Two side plates, front and rear, carry the pivot of a drone's swinging leg and guide the nut that moves it. Datum: the pivot; x outboard, z up, in mm.

- Pivot bush: 8 mm outside, up to 1.8 kN in a drop.
- Nut: flats 4.92 wide, 6 high, at x -10, travelling from z 11.1 to -4.0 plus 0.5 spare at each end. It pushes inboard with up to 630 N a plate.
- The plates lie against a 20 mm wide block (x -17.5 to 9.5, z 17.5 to 35). It has 2.5 mm dowels at (-14.5, 20) and (6, 20), and M2.5 threads at (2, 26) and (1.5, 20.5). The nut is 29.6 mm long overall.
- M2.5 screws come from above at x -14.5 and 6.5, z 35.
- Front: a cover's M2 screw at (-2.5, 28.5). Rear: a board's at (-10, 18.5) and (-10, 31).
- The leg's 22 mm cup begins 11 mm from the pivot and swings from 27.5° to 97.5° off straight down.
- 400 a year.

Bush bore, nut slot and dowel holes must agree closely, so I mill them together from 6061-T6. Every plate gets the threads for both cover and board; one part then serves front and rear on both legs.

It is 5 mm thick, which puts its outer face 15 mm from the middle and just covers the nut's ends at 14.8 mm. The slot is 5 mm wide and 22.1 mm long. Its ends are the leg's last stops, with the 0.5 mm spare.

The nut pushes on the 5 mm strip inboard of the slot. Taken as a beam fixed at both ends, 630 N x 22 / 8 gives about 83 MPa, a third of yield.

The leg's cup shapes the lower outline. A sharp bottom corner would stand 11.5 mm from the pivot and be hit, so it has a 5 mm radius, and the outboard edge leans in towards the bottom. The dowels carry the shear, and the screws only clamp.

The part in build123d (millimetres):

```python
"""Retract cheek."""

import math
from build123d import *

PITCH = {1.6: 0.35, 2: 0.4, 2.5: 0.45, 3: 0.5, 4: 0.7}  # ISO metric coarse threads
CLEAR = {1.6: 1.8, 2: 2.2, 2.5: 2.7, 3: 3.2}  # ISO 273 clearance holes: medium for M1.6, fine for the others
PIN_FIT = 0.02
ARM_Z = 434
PLATE_T, HUB_GAP = 2, 24
DECK_Z = ARM_Z - HUB_GAP / 2
BELLY_Z = DECK_Z - PLATE_T
PIVOT_Z = 383.5
LEG_SWING = 70
SCREW_X = -10
LEVER_DOWN = 48
NUT_DOWN = -SCREW_X * math.tan(math.radians(LEVER_DOWN))
NUT_UP = -SCREW_X * math.tan(math.radians(LEVER_DOWN - LEG_SWING))
TRUNNION_D = 6
NUT_GUIDE_W = 5
OVERRUN = 0.5
MOTOR_PLATE_T = 1.5
RETRACT_TOP = BELLY_Z - PIVOT_Z - MOTOR_PLATE_T
RETRACT_IN = -17.5
RETRACT_OUT = 9.5
BLOCK_BOTTOM = 17.5
CHEEK_T = 5
CHEEK_BOTTOM = -9.5
DOWEL_D = 2.5
CHEEK_SCREWS, CHEEK_DOWELS = [(2, 26), (1.5, 20.5)], [(-14.5, 20), (6, 20)]  # a dowel on each side of the lead screw
RETRACT_SCREW_XS, CHEEK_THREAD = (-14.5, 6.5), 7.5
COVER_AT = (-2.5, 23)
COVER_SCREW_UP = 5.5
DRIVER_SCREW_ZS = (18.5, 31)
BUSH_D = 8
BUSH_CHAMFER = 0.8
DOWN = (Align.CENTER, Align.CENTER, Align.MAX)


def facing(origin, way):
    """A place whose z points the given way."""
    return Plane(origin, z_dir=way).location


def bore(d, depth, lead=0):
    """A hole down from each current location, with a lead-in at its mouth."""
    Cylinder(d / 2, depth, align=DOWN, mode=Mode.SUBTRACT)
    if lead:
        Cone(d / 2, d / 2 + lead, lead, align=DOWN, mode=Mode.SUBTRACT)


def tapped(m, depth):
    """A blind metric thread down from each current location, drilled three pitches deeper."""
    bore(m, depth)
    bore(m - PITCH[m], depth + 3 * PITCH[m])


CHEEK_THREADS = [(COVER_AT[0], COVER_AT[1] + COVER_SCREW_UP), *((SCREW_X, z) for z in DRIVER_SCREW_ZS)]  # M2: the cover in front, the board behind

with BuildPart() as cheek:
    with BuildSketch(Plane.XZ) as side:
        Polygon((RETRACT_IN, CHEEK_BOTTOM), (RETRACT_OUT - 3, CHEEK_BOTTOM), (RETRACT_OUT, BLOCK_BOTTOM), (RETRACT_OUT, RETRACT_TOP), (RETRACT_IN, RETRACT_TOP), align=None)
        fillet(side.vertices().group_by(Axis.Y)[0], 5)
        with Locations((SCREW_X, (NUT_DOWN + NUT_UP) / 2)):
            RectangleRounded(NUT_GUIDE_W, NUT_DOWN - NUT_UP + TRUNNION_D + 2 * OVERRUN, 1.5, mode=Mode.SUBTRACT)  # guides the nut; its ends are the leg's last stops
        with Locations(*CHEEK_SCREWS):
            Circle(CLEAR[2.5] / 2, mode=Mode.SUBTRACT)
        with Locations(*CHEEK_DOWELS):
            Circle((DOWEL_D + PIN_FIT) / 2, mode=Mode.SUBTRACT)
        with Locations(*CHEEK_THREADS):
            Circle(2 / 2, mode=Mode.SUBTRACT)
    extrude(amount=CHEEK_T / 2, both=True)
    with Locations(*[facing((0, way * CHEEK_T / 2, 0), (0, way, 0)) for way in (-1, 1)]):
        bore(BUSH_D, CHEEK_T / 2, BUSH_CHAMFER)
    with Locations(*[(x, 0, RETRACT_TOP) for x in RETRACT_SCREW_XS]):
        tapped(2.5, CHEEK_THREAD)

result = cheek.part
```
